A lever is needed that turns a steered wheel when a track rod pushes or pulls it. There is one at each rear wheel, so ten a year, and the same piece should fit left and right.

Datum: the upright steering axis, with x outward and y forward. The lever lies flat on a bracket's leg. Two M6 countersunk screws come up through that leg at (13, -22) and (-11, -22) mm. The track rod's ball end is held by an M8 screw with a nut at (19, -70) mm. The other side of the vehicle is the mirror image.

The rod's force runs roughly along x and reaches 350 N at full lock. A motor's flange hangs down to 5 mm above the leg, from x = 21 mm outward and back to y = -27 mm. Mud and stones hit it.

What matters here is a flat part that works either way up. I cut it from 6 mm steel plate. The two M6 threads go right through and the rod's hole is a plain 9 mm, so turning it over makes the other hand.

The root is 39 mm wide, carries both screws and ends 1 mm short of the motor's flange. From there an arm runs back to the rod's hole, widening from 18 to 21 mm. It is most stressed where it leaves the root: 350 N × 39 mm = 13.7 N m, over 6 × 18² / 6 = 324 mm³, is 42 MPa. S235 yields at 235 MPa, which leaves room for stones. A 10 mm radius eases the inner corner there.

Laser cutting gives outline and rod hole in one go, and the threads are drilled and tapped in a jig. Tumbling breaks the edges so that the zinc covers them.

CAD program (CadQuery, mm):

```python
"""Steering arm."""

import cadquery as cq

REAR_TRACK = 410
KINGPIN_X = 120
KINGPIN_OFFSET = REAR_TRACK / 2 - KINGPIN_X
STEERING_ARM_BACK, STEERING_ARM_OUT, STEERING_ARM_T = 70, 19, 6  # Ackermann arms
YOKE_FACE = -50
YOKE_SCREWS = [(s * 22, u) for s in (-1, 1) for u in (22, 46)]
CLEAR = {2.5: 2.9, 3: 3.4, 4: 4.5, 5: 5.5, 6: 6.6, 8: 9}

# corners (x, y, radius)
STEERING_ARM = [(-19, -14, 5), (20, -14, 5), (20, -32, 20), *[(STEERING_ARM_OUT + x, -STEERING_ARM_BACK - 11, 10) for x in (11, -11)],
                (2, -31, 10), (-19, -31, 5)]

part = cq.Workplane("XY").polyline([c[:2] for c in STEERING_ARM]).close().extrude(STEERING_ARM_T)
for x, y, radius in STEERING_ARM:
    part = part.edges(cq.selectors.NearestToPointSelector((x, y, STEERING_ARM_T / 2))).fillet(radius)

top = cq.Plane(origin=(0, 0, STEERING_ARM_T))
result = (
    part
    .copyWorkplane(cq.Workplane(top))
    .pushPoints([(STEERING_ARM_OUT, -STEERING_ARM_BACK)])
    .hole(CLEAR[8])
    .copyWorkplane(cq.Workplane(top))
    .pushPoints([(YOKE_FACE + KINGPIN_OFFSET - u, y) for y, u in YOKE_SCREWS if y < 0])
    .hole(6)
)
```
